A zoom camera sits in a sealed box on a robot's tilting head. This plate closes the rear end and carries the small fan heater that keeps the camera free of frost.

Datum: the middle of the box's outline.
- Box: 98 × 88 mm outside with 6 mm corners, and inside at least ±41 mm high. It has M4 threads 6.5 mm from the edges. The corner ports reach in to 38 mm from the middle across the width.
- Gasket: 1.5 mm foam with 6.8 mm holes at the screws, and an opening of 72 × 80 mm between the corner ports. It must be squeezed to 1 mm, no further.
- Heater: 40 mm square, on four spacers with M3 studs 5 mm long, on a 32 mm square. It draws its air from behind.
- The plate rides at the end of a tilting arm, so spare weight counts.
- Driven rain, -20 to 50 °C; 400 a year.

At 400 a year I mill it from 6061-T6 plate; a die casting would need its own tool for one small piece.

The flange is 7 mm thick. Round each screw a boss 1 mm high passes the gasket and meets the box, so the foam stops at 1 mm however hard the screws are tightened. The screw heads sit in recesses 2.5 mm deep.

A 70 × 79.6 mm spigot, 4 mm high, drops between the corner ports and keeps the plate roughly in place until the screws go in; they locate it. It clears the box by 1.2 mm and the gasket by 0.2 mm above and below, and the ports by 3 mm at each side.

The heater's studs need depth, the rest does not. Three pockets leave a 3 mm skin and two 8 mm ribs on the heater's screw lines, and take out about 72 g. The M3 threads are 6 mm deep in the ribs and stay blind, so no water gets in. The pockets also give the heater more air behind it.

The part in CadQuery (millimetres):

```python
"""Camera back plate, with two ribs for the heater. z = 0 is the flange's face on the gasket, and z points out of the box.
With grille = True the same code draws a plate with holes for a speaker instead."""

import math
import cadquery as cq

HEAD_R = 6
GASKET = 1
PORT_IN = 6.5
FOAM_STOP_D = 6.8
POD_W = 98
POD_H = 88
POD_PLATE = 7
POD_SPIGOT = 4
SPEAKER_AT = (8, 4)
GRILLE_PITCH = 4
GRILLE_RINGS = 4
HEATER_PITCH = 32
HEATER_RIB = 8
PITCH = {3: 0.5, 4: 0.7, 5: 0.8, 6: 1, 8: 1.25}
CLEAR = {3: 3.4, 4: 4.5, 5: 5.5, 6: 6.6, 8: 9}
SIDES = (1, -1)


def corners_of(size, inset):
    return [(a * (size[0] / 2 - inset), b * (size[1] / 2 - inset)) for a in SIDES for b in SIDES]


def square(pitch):
    return corners_of((pitch, pitch), 0)


def rounded_block(width, height, radius, z, thickness):
    """A block with rounded corners, standing on z."""
    return (
        cq.Workplane("XY", origin=(0, 0, z))
        .rect(width, height)
        .extrude(thickness)
        .edges("|Z")
        .fillet(radius)
    )


def pins(points, z, d, depth):
    """Round pins from z, upwards or, with a negative depth, downwards."""
    return cq.Workplane("XY", origin=(0, 0, z)).pushPoints(points).circle(d / 2).extrude(depth)


def tap(part, points, z, d, depth):
    """A blind thread, drilled three pitches deeper."""
    return part.cut(pins(points, z, d, depth)).cut(pins(points, z, d - PITCH[d], depth + 3 * PITCH[d]))


def end_plate(size, thickness):
    """Its gasket lies on z = 0, the plate above it, and its bosses below."""
    ports = corners_of(size, PORT_IN)
    return (
        rounded_block(*size, HEAD_R, 0, thickness)
        .faces(">Z")
        .edges()
        .chamfer(1)
        .union(pins(ports, 0, FOAM_STOP_D, -GASKET))
        .cut(pins(ports, -GASKET, CLEAR[4], thickness + GASKET))
        .cut(pins(ports, thickness, 8, -2.5))
    )


def pod_plate():
    spigot = rounded_block(POD_W - 28, POD_H - 8.4, 6, -POD_SPIGOT, POD_SPIGOT)
    return end_plate((POD_W, POD_H), POD_PLATE).union(spigot)


grille = False

back, rows = pod_plate(), range(-GRILLE_RINGS, GRILLE_RINGS + 1)
depth = POD_SPIGOT + POD_PLATE - 3
if grille:
    back = back.cut(rounded_block(POD_W - 36, POD_H - 16, 7, -POD_SPIGOT, depth))
    holes = [(a * GRILLE_PITCH * math.sqrt(3) / 2, (b + a / 2) * GRILLE_PITCH) for a in rows for b in rows if a + b in rows]
    points = [(SPEAKER_AT[0] + x, SPEAKER_AT[1] + y) for x, y in holes] + [(-22, -26)]
    back = back.cut(pins(points, POD_PLATE, 2.5, -3))
else:
    back = back.cut(rounded_block(POD_W - 36, HEATER_PITCH - HEATER_RIB, 7, -POD_SPIGOT, depth))
    pocket = rounded_block(POD_W - 36, POD_H - 32 - HEATER_PITCH - HEATER_RIB, 7, -POD_SPIGOT, depth)
    for side in SIDES:
        back = back.cut(pocket.translate((0, side * (POD_H - 32) / 2, 0)))
    back = tap(back, square(HEATER_PITCH), -POD_SPIGOT, 3, 6)

result = back
```
